Five servos inside a robot's forearm work its fingers by thin lines that run down to the wrist. Lay out and design their common mount. z runs up to the elbow axis at 0, x across, y to the back.

- Servo: 40.4 x 20 mm, ears 54.5 long with holes on 49.5 x 10, output 10.1 mm from one end, lead at that end. Stall torque 1 N m.
- Pulley on each: 20.6 mm across, its face 23 mm above the ears' underside. Two 0.8 mm lines leave it 18 mm apart, 17.8 mm above the ears; each pulls up to 111 N.
- Forearm seats at y 10.5: 2.9 mm screws at x ±27, z -120 and -152, and at x ±36, z -78.
- Line guide: feet rest at y 3.5, with 2.9 mm screws at x ±28.5, z -161. The lines pass it at z -169.5, drawn in to 0.72 of their x at the pulleys.
- Room: 72 mm wide at z -55, between two gussets, 81 from -70 to -130, 72 at -172.

Indoors; 120 a year.

Five servos side by side need over 100 mm, and the forearm offers 81. I put three across at 21.5 mm pitch near the elbow and two below them, set half a pitch over.

The upper row's lines must then cross the lower pulleys. The lower plate therefore lies 7 mm deeper, and the lines pass 1.4 mm above those pulleys' faces. A thin comb with six 2 mm holes guides them at the step.

Both plates are 7 mm thick, so the ear screws get a full thread, but they overlap by only 4 mm. Rails 14 mm deep at both sides tie them together and lead the lines' pull past the step. Each row sits in one open window, since 1.5 mm between servos is too little for a useful rib. Notches let the leads through as the servos go in. Steps, comb and rails come out of one PA12 powder print.

CAD program (build123d, mm):

```python
"""Servo bed."""

from collections import namedtuple
from build123d import *

UP = (0, 0, 1)
DOWN = (0, 0, -1)
FRONT = (0, -1, 0)
BACK = (0, 1, 0)
LEFT = (1, 0, 0)
PLAY = 0.3  # beside and round printed pieces that move
PILOT = {2.2: 1.7, 2.9: 2.3, 3.5: 2.8, 4.2: 3.3}
TAPPING_HEAD = {2.2: (4.2, 1.8), 2.9: (5.5, 2.4), 3.5: (6.6, 2.9), 4.2: (8, 3.5)}
Fix = namedtuple("Fix", "d length grip way spots")  # tapping screws: the spots lie on the joint face, way points to the heads, grip is what they pass through
Servo = namedtuple("Servo", "name length width ears ear_t pitch_x pitch_y hole up down near boss boss_h outlet spline splines seat horn web screw screw_l fix fix_l torque speed")
Horn = namedtuple("Horn", "d t hub cap circle screw screw_l")  # the stock disc with four holes on a circle
STANDARD = Servo("Standard", 40.4, 20, 54.5, 2.5, 49.5, 10, 4.4, 10, 26.7, 10.1, 13, 1.6, (2.3, 5.4, 3.6), 5.9, 25, 15.5, Horn(20, 1.5, 8.6, 1, 13, 2.2, 6.5), 3, 3, 8, 2.9, 9.5, 1.0, 350)
both = lambda *spots: [(s * x, y, z) for x, y, z in spots for s in (1, -1)]
BED_Y, BED_STEP, BED_T, BED_Z, SERVO_PITCH = -3.5, 7, 7, (-55, -111.2, -172), 21.5
FINGER_SERVOS = [(x * SERVO_PITCH, BED_Y, -93.1) for x in (1, 0, -1)] + [(x * SERVO_PITCH, BED_Y + BED_STEP, -149.4) for x in (0.5, -0.5)]
BED_FIX = Fix(2.9, 16, BED_T, FRONT, both((27, BED_Y + BED_STEP + BED_T, -120), (27, BED_Y + BED_STEP + BED_T, -152)))
RAIL_X, RAIL_Z = (32.4, 39.5), (-128, -70)  # deep rails tie the bed's two steps together
RAIL_FIX = Fix(2.9, 22, BED_STEP + BED_T, FRONT, both((36, BED_Y + BED_STEP + BED_T, -78)))
GUIDE_FIX = Fix(2.9, 13, 6, FRONT, both((28.5, BED_Y + BED_STEP, -161)))
GUIDE_Z = -169.5
COMB_Z = BED_Z[1]
GUIDE_NARROW = 0.72
PULLEY_R = 9
GROOVE_Z = 17.8
CUT = Mode.SUBTRACT


def frame(origin, z=UP, x=None):
    """A place with its z axis, and if it matters its x axis, along the given ways."""
    return Location(Plane(origin, x_dir=x, z_dir=z))


def box(x, y, z):
    """A box between two values on each axis."""
    (x0, x1), (y0, y1), (z0, z1) = sorted(x), sorted(y), sorted(z)
    return Solid.make_box(x1 - x0, y1 - y0, z1 - z0, Plane((x0, y0, z0)))


def rod(start, way, d, length):
    return Solid.make_cylinder(d / 2, length, Plane(start, z_dir=way))


def bore(start, way, d, length, lead=0.5):
    """A bore with a lead-in chamfer at its mouth."""
    outline = [(0, 0, 0), (d / 2 + lead, 0, 0), (d / 2, 0, lead), (d / 2, 0, length), (0, 0, length)]
    return Solid.revolve(Face(Wire.make_polygon(outline)), 360, Axis.Z).moved(frame(start, way))


def slab(axis, span, corners, radius=0):
    """A polygon with rounded corners, drawn across the axis "x" (in y, z), "y" (in x, z) or "z" (in x, y) and extruded over the span."""
    low, high = sorted(span)
    point = {"x": lambda u, v: (low, u, v), "y": lambda u, v: (u, low, v), "z": lambda u, v: (u, v, low)}[axis]
    face = Face(Wire.make_polygon([point(*c) for c in corners]))
    face = face.fillet_2d(radius, face.vertices()) if radius else face
    return Solid.extrude(face, Vector({"x": LEFT, "y": BACK, "z": UP}[axis]) * (high - low))


def pad(axis, span, u, v, radius):
    """A rectangle with rounded corners, extruded like a slab."""
    return slab(axis, span, [(u[0], v[0]), (u[1], v[0]), (u[1], v[1]), (u[0], v[1])], radius)


def grow(*solids):
    add(list(solids), clean=False)


def cut(*solids):
    add(list(solids), mode=CUT, clean=False)


def through(fix, reach=120):
    """Clearance holes and counterbores for the screws, in the piece under their heads."""
    way = Vector(fix.way)
    return [hole for p in map(Vector, fix.spots) for hole in (rod(p - way, way, fix.d + 0.4, fix.grip + 2), rod(p + way * fix.grip, way, TAPPING_HEAD[fix.d][0] + 0.7, reach))]


def pilots(fix):
    return [bore(p, -Vector(fix.way), PILOT[fix.d], fix.length - fix.grip + 1.5, 0.3) for p in fix.spots]


def moved(fix, place):
    return fix._replace(way=(place * Pos(fix.way)).position - place.position, spots=[(place * Pos(p)).position for p in fix.spots])


def ear_spots(servo, z=0):
    middle = servo.near - servo.length / 2
    return [(middle + x * servo.pitch_x / 2, y, z) for x in (-1, 1) for y in sorted({-servo.pitch_y / 2, servo.pitch_y / 2})]


def ear_fix(servo, under=True):
    """The screws of a servo that stands with the underside of its ears on the mount, or with their top."""
    return Fix(servo.fix, servo.fix_l, servo.ear_t, UP if under else DOWN, ear_spots(servo, 0 if under else servo.ear_t))


def servo_room(servo, z):
    return box((servo.near - servo.length - 0.25, servo.near + 0.25), (-servo.width / 2 - 0.25, servo.width / 2 + 0.25), z)


def lead_way(servo, z):
    """The notch that lets the lead and its outlet through a seat which the servo enters bottom first."""
    long, wide, _ = servo.outlet
    return pad("z", z, (servo.near - 2, servo.near + long + PLAY), (-wide / 2 - PLAY, wide / 2 + PLAY), 0.8)


def twins(*solids):
    return [t for s in solids for t in (s, s.mirror(Plane.YZ))]


finger_servo = lambda k: frame(FINGER_SERVOS[k], FRONT, DOWN)


def tendon_start(k, side):
    """Where the two lines leave pulley k, and where they pass the comb and the guide."""
    x, y, z = FINGER_SERVOS[k]
    x, y = x + side * PULLEY_R, y - GROOVE_Z
    return [(x, y, z), *([(x * (1 + GUIDE_NARROW * 0.3) / 1.3, y, COMB_Z)] if z > COMB_Z else []), (x * GUIDE_NARROW, y, GUIDE_Z)]


top, step, end = BED_Z
with BuildPart() as bed:
    grow(pad("y", (BED_Y, BED_Y + BED_T), (-34.5, 34.5), (step - 1, top), 2), pad("y", (BED_Y + BED_STEP, BED_Y + BED_STEP + BED_T), (-33, 33), (end, step + 3), 2))
    grow(*twins(pad("y", (BED_Y, BED_Y + BED_STEP + BED_T), RAIL_X, RAIL_Z, 2)))
    grow(slab("z", (COMB_Z - 0.6, COMB_Z + 0.6), [(-33, BED_Y + 1), (-31.5, -24), (31.5, -24), (33, BED_Y + 1)]))  # comb for the lines of the upper row
    cut(*[servo_room(STANDARD, (-20, 1)).moved(finger_servo(k) * Pos(0, y, 0)) for k in range(5) for y in (-0.6, 0.6)], box((-21, 21), (-9, BED_Y + BED_STEP), (step - 3, step - 0.6)))
    cut(*[lead_way(STANDARD, (-20, 1)).moved(finger_servo(k)) for k in range(5)])
    cut(*[hole for k in range(5) for hole in pilots(moved(ear_fix(STANDARD), finger_servo(k)))], *through(BED_FIX), *through(RAIL_FIX), *pilots(GUIDE_FIX))
    cut(*[rod(Vector(tendon_start(k, s)[1]) - Vector(0, 0, 2), UP, 2, 4) for k in range(3) for s in (-1, 1)])

result = bed.part
```
